Granules drop from a drone's hopper, through this part, on to a turning gate. Heights are from the floor plate that the gate lies on.

- Hopper: flat underside at 11 mm, round outlet of 128 mm.
- Gate: 2 mm thick, rim at 65.5 mm radius, with teeth out to 70 mm on about a third of it and a lug to 73 mm. Its ports reach out to a 62 mm radius. Two 3 mm high stop heads stand round it, out to 73.3 mm.
- Pinion: 42 mm across, centred 87 mm from the axis, with its screw up to 4.5 mm.
- Four M5 screws at 80 mm radius pass up through it into rivet nuts, whose 10 mm heads stand 1 mm below the hopper. They carry the spreader, 100 N at most.
- Granules are 1 to 10 mm and must not get under the gate's rim.
- Corrosive dust, hosing; 400 a year.

Two ring walls joined by a roof do three jobs: guide the granules, house the gate's rim and hold the spreader off the hopper. With pockets and bosses in one small piece this suits injection moulding, in PA6-GF30, which fertiliser doesn't rust.

- Inner wall: narrows from 126 to 124 mm, in line with the ports' outer edge. It ends 0.4 mm above the gate, so the gate turns freely and a 1 mm granule can't slip under.
- Outer wall: 180 mm, standing on the floor plate. A 48 mm wide window lets the pinion through.
- Walls and roof are 2.4 to 2.6 mm thick, drafted, and rounded inside so that they fill and cool evenly.
- Four bosses run from floor to roof round the screws, so tightening presses on solid columns. Recesses 1 mm deep take the heads of the rivet nuts.

The model, in build123d:

```python
"""Throat. The top of the floor plate, from which the brief counts heights, lies at z = 155."""

import math
from collections import namedtuple
from build123d import *

def sin(a): return math.sin(math.radians(a))


def cos(a): return math.cos(math.radians(a))


def polar(r, a): return r * cos(a), r * sin(a)


DOWN = (0, 0, -1)
FOOT = (Align.CENTER, Align.CENTER, Align.MIN)
Bore = namedtuple("Bore", "at along d depth how", defaults=("drill",))  # how: drill, tap, ream, or sink for the 45 degree lead-in of a bore
CORNER_R, RIB_R = 1.25, 0.6  # inside corners of the mouldings: half a wall between walls, a quarter at the roots of the bosses
HOPPER_FLOOR = 166
RivetNut = namedtuple("RivetNut", "d hole head head_t length thread grip")
SPREADER_NUT = RivetNut(5, 7, 10, 1, 13, 5.5, 3)
OUTLET_D = 128
RIB_T = 2.4
FLOOR_Z = 150
FLOOR_T = 5
THROAT_D = 180
FLOOR_TOP = FLOOR_Z + FLOOR_T
SPREADER_SCREWS = [polar(80, a) for a in (45, 135, 225, 315)]
GATE_T = 2


def bores(holes):
    """Cuts holes into the piece that is being built."""
    for h in holes:
        r, mouth = h.d / 2, Plane(h.at, z_dir=h.along)
        add(Solid.make_cone(r + h.depth, r, h.depth, mouth) if h.how == "sink" else Solid.make_cylinder(r, h.depth, mouth), mode=Mode.SUBTRACT)


def down(points, z, d, depth, how="drill"): return [Bore((x, y, z), DOWN, d, depth, how) for x, y in points]


def both_sides(half): return [*half[::-1], *[(-x, y) for x, y in half]]


def outline(points, radius=0):
    """A polygon, its corners rounded."""
    if sum(a[0] * b[1] - a[1] * b[0] for a, b in zip(points, [*points[1:], points[0]])) < 0:
        points = points[::-1]
    with BuildSketch() as sketch:
        Polygon(*points, align=None)
        if radius:
            fillet(sketch.vertices(), radius)
    return sketch.sketch


def inside_corners(part):
    """The edges along which two faces meet in a sharp inside corner."""
    normals = {}
    for face in part.faces():
        for edge in face.edges().filter_by(lambda e: e.length > 0.001):
            normals.setdefault(edge, []).append(face.normal_at(edge @ 0.5))
    return ShapeList(edge for edge, n in normals.items() if n[0].cross(n[-1]).dot(edge % 0.5) < -sin(5))


def level(z): return lambda edge: all(abs((edge @ u).Z - z) < 0.01 for u in (0, 0.5, 1))


def turned(profile):
    """A solid of revolution about z from (radius, z) corners."""
    with BuildPart() as part:
        revolve(Plane.XZ * outline(profile), Axis.Z)
    return part.part


GATE_TOP = FLOOR_TOP + GATE_T


def throat_room():
    """Under the throat: the channel between its walls, the gate's room, and the window for the pinion."""
    inner, outer, web = OUTLET_D / 2 + 0.5, THROAT_D / 2 - RIB_T, HOPPER_FLOOR - RIB_T
    with BuildPart() as room:
        add(turned([(0, FLOOR_TOP), (outer, FLOOR_TOP), (outer - 0.4, web), (inner + 0.8, web), (inner, GATE_TOP + 0.4), (0, GATE_TOP + 0.4)]))
        fillet(room.edges().filter_by(level(web)), CORNER_R)
        extrude(Plane.YZ.offset(THROAT_D / 2 - 10) * outline(both_sides([(24, FLOOR_TOP), (23, web)])), 12)
    return room.part


with BuildPart() as throat:
    add(turned([(OUTLET_D / 2 - 2.2, FLOOR_TOP), (THROAT_D / 2, FLOOR_TOP), (THROAT_D / 2 - 0.4, HOPPER_FLOOR), (OUTLET_D / 2 - 1, HOPPER_FLOOR)]))
    add(throat_room(), mode=Mode.SUBTRACT)
    with Locations(*[(x, y, FLOOR_TOP) for x, y in SPREADER_SCREWS]):
        Cone(5.2, 5.4, HOPPER_FLOOR - FLOOR_TOP - 1, align=FOOT)
        Cone(2.9, 2.75, HOPPER_FLOOR - FLOOR_TOP, align=FOOT, mode=Mode.SUBTRACT)
    fillet(inside_corners(throat.part).filter_by(level(HOPPER_FLOOR - RIB_T)).filter_by(GeomType.CIRCLE), RIB_R)
    bores(down(SPREADER_SCREWS, HOPPER_FLOOR, SPREADER_NUT.head + 0.6, SPREADER_NUT.head_t))

result = throat.part
```
